Nose and tail of a patrol robot each need a dark front that lets air in and holds three range sensors; 120 a year. The body behind has a flat middle out to 144 mm each side, then wings swept back by 26.5°, with an edge radius of 16 mm. A 2 mm backing sheet lies between. Nothing but the sensors may stand more than 12 mm off the body, so that the bumper below touches first. The body's air openings are 104 x 88 mm, centred 73 mm each side of the middle. Sensors of 24 mm diameter point straight ahead at the middle and 146 mm to each side. Four M4 screws come from behind, 29 mm along each wing from its crease and 40 mm above and below mid-height, and must not show.

A mould for a front 600 mm wide would not pay at 120 a year, so I rout 8 mm black ABS sheet and bend it hot over a form. A laser would melt the slots' edges and give off hydrogen cyanide. With the backing it stands 10.3 mm off the body. The inner bend radius is 18.3 mm, so it follows the edge behind at an even distance.

Five rows of 10 mm slots on a 19 mm pitch leave bars 9 mm high. The slots stop at 124 mm and start again at 187 mm, measured on the front, which keeps the bends solid. The outer sensors sit right on those bends, so their holes are drilled after bending, in a jig, and come out round and parallel. The thickness also hides the fixing: holes for M4 inserts go 5.5 mm deep from behind and leave 2.5 mm in front. The outer corners have a 14 mm radius.

CAD program (FreeCAD, mm):

```python
"""Grille, in the robot's coordinates: x runs from the middle, the front faces -y, the body's flat face is at y = -588 and mid-height at z = 321."""

import math
import FreeCAD as App
import Part
from FreeCAD import Vector

NOSE_Y, CREASE_X, WING_ANGLE = 588, 144, 26.5  # a flat middle and two swept wings
PANEL_EDGE = 16
GRILLE_X, GRILLE_Z, GRILLE_H, GRILLE_T, GRILLE_CORNER = 298, 321, 116, 8, 14
BACKING_T = 2
SLAT_PITCH, SLAT_GAP, SLAT_ROWS = 19, 10, 5
SLAT_COLUMNS = ((22, 124), (182, 280))  # from x, to x, each side of the middle, measured on the body's face
SONAR_XS, SONAR_D = (-146, 0, 146), 24
GRILLE_SCREW_U, GRILLE_SCREW_ZS = 29, (GRILLE_Z - 40, GRILLE_Z + 40)  # along the wing from its crease
GRILLE_INSERT = (4, 5, 5)
GRILLE_INSERT_DEPTH = 5.5
SKIN_GAP = 0.3  # between a formed shell and what lies on it
X = Vector(1, 0, 0)
Y = Vector(0, 1, 0)
Z = Vector(0, 0, 1)
SIDES = (1, -1)


def sin(angle):
    return math.sin(math.radians(angle))


def cos(angle):
    return math.cos(math.radians(angle))


def tan(angle):
    return math.tan(math.radians(angle))


def at(origin, z=Z):
    """The place whose z axis points along z."""
    return App.Placement(origin, App.Rotation(Z, z))


def boss(places, d, length):
    """A cylinder along z of each place."""
    cylinders = []
    for place in places:
        cylinder = Part.makeCylinder(d / 2, length)
        cylinder.Placement = place
        cylinders.append(cylinder)
    return cylinders


def slot(place, length, width, depth):
    """A slot along x of the place, running depth along its z."""
    r = width / 2
    x = length / 2 - r
    wire = Part.Wire([
        Part.LineSegment(Vector(-x, -r, 0), Vector(x, -r, 0)).toShape(),
        Part.Arc(Vector(x, -r, 0), Vector(x + r, 0, 0), Vector(x, r, 0)).toShape(),
        Part.LineSegment(Vector(x, r, 0), Vector(-x, r, 0)).toShape(),
        Part.Arc(Vector(-x, r, 0), Vector(-x - r, 0, 0), Vector(-x, -r, 0)).toShape(),
    ])
    solid = Part.Face(wire).extrude(Vector(0, 0, depth))
    return solid.transformed(place.toMatrix())


def facing(heading):
    """The turn that points z outward, from -y toward +x by heading, and keeps y upright."""
    return App.Rotation(Z, heading) * App.Rotation(X, 90)


def on_wing(side, u, z, out=0):
    """A place on the nose's left (1) or right (-1) wing, u along it from the crease, with z pointing outward."""
    turn = facing(side * WING_ANGLE)
    crease = Vector(side * CREASE_X, -NOSE_Y, 0)
    return App.Placement(crease + turn.multVec(Vector(side * u, z, out)), turn)


GRILLE_BACK = SKIN_GAP + BACKING_T
GRILLE_OUT = GRILLE_BACK + GRILLE_T
GRILLE_SCREWS = [on_wing(side, GRILLE_SCREW_U, z) for side in SIDES for z in GRILLE_SCREW_ZS]


def nose_strip(out, t):
    """A sheet bent to lie round the nose, its face so far out."""
    bottom = GRILLE_Z - GRILLE_H / 2
    back = out - t
    tip_u = (GRILLE_X - CREASE_X - out * sin(WING_ANGLE)) / cos(WING_ANGLE)
    half = [
        Vector(CREASE_X + out * tan(WING_ANGLE / 2), -NOSE_Y - out, bottom),
        on_wing(1, tip_u, bottom, out).Base,
        on_wing(1, tip_u, bottom, back).Base,
        Vector(CREASE_X + back * tan(WING_ANGLE / 2), -NOSE_Y - back, bottom),
    ]
    points = half + [Vector(-p.x, p.y, p.z) for p in reversed(half)]
    sheet = Part.Face(Part.makePolygon(points + points[:1])).extrude(Vector(0, 0, GRILLE_H))

    # the bends, outside and inside
    radius = PANEL_EDGE + out - t
    for face_out, r in ((out, radius + t), (back, radius)):
        creases = [e for e in sheet.Edges
                   if abs(e.Length - GRILLE_H) < 0.01 and abs(e.CenterOfMass.y + NOSE_Y + face_out) < 0.01]
        sheet = sheet.makeFillet(r, creases)

    corners = [e for e in sheet.Edges
               if abs(e.Length - t) < 0.01 and abs(e.CenterOfMass.x) > SLAT_COLUMNS[1][1]]
    return sheet.makeFillet(GRILLE_CORNER, corners)


def grille_blank():
    (a, b), (c, d) = SLAT_COLUMNS
    slots = []
    for side in SIDES:
        for z in [GRILLE_Z + (k - (SLAT_ROWS - 1) / 2) * SLAT_PITCH for k in range(SLAT_ROWS)]:
            middle = App.Placement(Vector(side * (a + b) / 2, -NOSE_Y, z), facing(0))
            slots.append(slot(middle, b - a, SLAT_GAP, GRILLE_OUT))
            wing = on_wing(side, ((c + d) / 2 - CREASE_X) / cos(WING_ANGLE), z)
            slots.append(slot(wing, (d - c) / cos(WING_ANGLE), SLAT_GAP, GRILLE_OUT))
    return nose_strip(GRILLE_OUT, GRILLE_T).cut(slots)


grille = grille_blank()
grille = grille.cut(boss([at(Vector(x, -NOSE_Y - GRILLE_OUT, GRILLE_Z), Y) for x in SONAR_XS], SONAR_D, 30))
grille = grille.cut(boss(GRILLE_SCREWS, GRILLE_INSERT[1], GRILLE_BACK + GRILLE_INSERT_DEPTH))  # for M4 inserts

result = grille
Part.show(result)
```
